A hydraulic pump and a brake unit sit behind an opening 412 mm wide and 565 mm high in a vehicle's side wall. They need a ventilated door that swings upward. All sizes run from the opening's lower rear corner, forward and up.

Two hinge arms meet the door at 34 and 374 mm forward, each with M5 screws at heights 526 and 538 mm. Below each arm a rib 25 mm wide runs down the door's back, and a 5 mm plate joins the two. The latch is a flush dish with a 63 × 55 mm body, centred at 233 forward and 70 up, with four M4 screws on 80 × 64 mm.

The next door ends 34 mm behind the opening, the wheel arch begins 504 mm forward, and the wall ends 50 mm below. Leave at least 400 cm² open to air, but keep fingers out. Rain and road dirt; 20 a year.

One flat sheet is enough, since the ribs behind it give the stiffness. DC01, 2 mm thick, weighs about 4.4 kg at this size and is easily lifted by hand. A laser cuts the outline, slots and hinge holes in one run, with no tooling.

The door is 522 × 645 mm, so it laps the opening by at least 28 mm on every side and stays clear of the next door and the arch.

Air enters through 22 rows of two slots, 178 × 7 mm, on a 16 mm pitch. Seven millimetres stop a finger. After the ribs have covered their share, about 490 cm² stay open. The slots at the field's corners are shorter, which rounds it off.

The latch drops into a 64 × 56 mm cut-out. Its M4 screws go into self-clinching nuts, in drilled 5.4 mm holes, because 2 mm is too thin for threads.

CAD program (build123d, mm):

```python
"""Pump door. x runs forward, y up and z outward from the wall's face; the opening's lower rear corner is at x = 531, y = 230."""

from build123d import *

SKIRT_Z = 180
BULKHEAD_XS = (445, 945)
BRACKET_T = 12
DOOR_T, DOOR_TOP, DOOR_SCREW = 2, 825, 16
RIGHT_DOORS = ((-1025, -503), (-497, 497), (503, 1025))
LEFT_DOORS = ((-1025, -548), (-542, 134), (140, 1025))
RIGHT_VENTS = ((-755, 2, 178), (0, 3, 158), (755, 2, 178))
VENT_Z, VENT_ROWS, VENT_PITCH, VENT_SLOT, VENT_WEB = 555, 22, 16, 7, 12
LATCH_Z = 300
LATCH_SIZE = (92, 78)
LATCH_DISH = (64, 56)
FLAP_PIVOT = (686, 845)
STRUT_W = 20
STRUT_X = BULKHEAD_XS[0] - BRACKET_T - STRUT_W / 2
STRUT_RIB_X = STRUT_X - (STRUT_W + BRACKET_T) / 2
FLAPS = {"Control door": (1, LEFT_DOORS[2], (STRUT_RIB_X, 700)), "Vent door": (1, LEFT_DOORS[1], (-483, 75)),  # side, edges and hinges
         "Battery door": (-1, RIGHT_DOORS[1], (-STRUT_RIB_X, STRUT_RIB_X)), "Pump door": (-1, RIGHT_DOORS[2], (565, 905))}
Z = Vector(0, 0, 1)
SIDES = (1, -1)
CLINCH = {4: (5.4, 7.9, 2), 5: (6.4, 8.7, 2)}  # self-clinching nuts: hole, body and height


def level(z):
    return Plane.XY.offset(z)


def grid(du, dv, u=0, v=0):
    return [(u + a * du / 2, v + b * dv / 2) for a in SIDES for b in SIDES]


def oblong(length, width, radius=0, spots=((0, 0),), plane=Plane.XY):
    with BuildSketch(plane) as sketch:
        with Locations(*spots):
            RectangleRounded(length, width, radius) if radius else Rectangle(length, width)
    return sketch.sketch


def discs(d, spots=((0, 0),), plane=Plane.XY):
    with BuildSketch(plane) as sketch:
        with Locations(*spots):
            Circle(d / 2)
    return sketch.sketch


def pad(sketch, height, way=Z):
    extrude(sketch, height, dir=way)


def cut(sketch, depth, way=Z):
    extrude(sketch, depth, dir=way, mode=Mode.SUBTRACT)


def holes(d, spots, depth, plane=Plane.XY):
    cut(discs(d, spots, plane), depth, plane.z_dir)


def block(x0, x1, y0, y1, z0, z1, radius=0):
    pad(oblong(x1 - x0, y1 - y0, radius, [((x0 + x1) / 2, (y0 + y1) / 2)], level(z0)), z1 - z0)


FLAP_LEAF = [(0, -77), (0, -89)]


def door_screws(door):
    return [(x, z) for x in (door[0] + DOOR_SCREW, door[1] - DOOR_SCREW) for z in (SKIRT_Z + DOOR_SCREW, DOOR_TOP - DOOR_SCREW)]


LATCH_SCREWS = grid(LATCH_SIZE[0] - 12, LATCH_SIZE[1] - 14)
door = RIGHT_DOORS[2]
vent = RIGHT_VENTS[2]

hinges = [x for _, edges, xs in FLAPS.values() if edges == door for x in xs]
with BuildPart() as part:
    block(*door, SKIRT_Z, DOOR_TOP, 0, DOOR_T, 4)
    holes(5.5, [(x, FLAP_PIVOT[1] + z) for x in hinges for _, z in FLAP_LEAF] or door_screws(door), DOOR_T)
    if hinges:
        cut(oblong(*LATCH_DISH, 6, [(sum(door) / 2, LATCH_Z)]), DOOR_T)
        holes(CLINCH[4][0], [(sum(door) / 2 + x, LATCH_Z + z) for x, z in LATCH_SCREWS], DOOR_T)
    if vent:
        middle, columns, length = vent
        with BuildSketch() as louvres:
            for row in range(VENT_ROWS):
                short = {0: 22, 1: 7}.get(min(row, VENT_ROWS - 1 - row), 0)  # the field's corners are round
                for column in range(columns):
                    first, last = short * (column == 0), short * (column == columns - 1)
                    with Locations((middle + (column - (columns - 1) / 2) * (length + VENT_WEB) + (first - last) / 2, VENT_Z + (row - (VENT_ROWS - 1) / 2) * VENT_PITCH)):
                        Rectangle(length - first - last, VENT_SLOT)
        cut(louvres.sketch, DOOR_T)

result = part.part
```
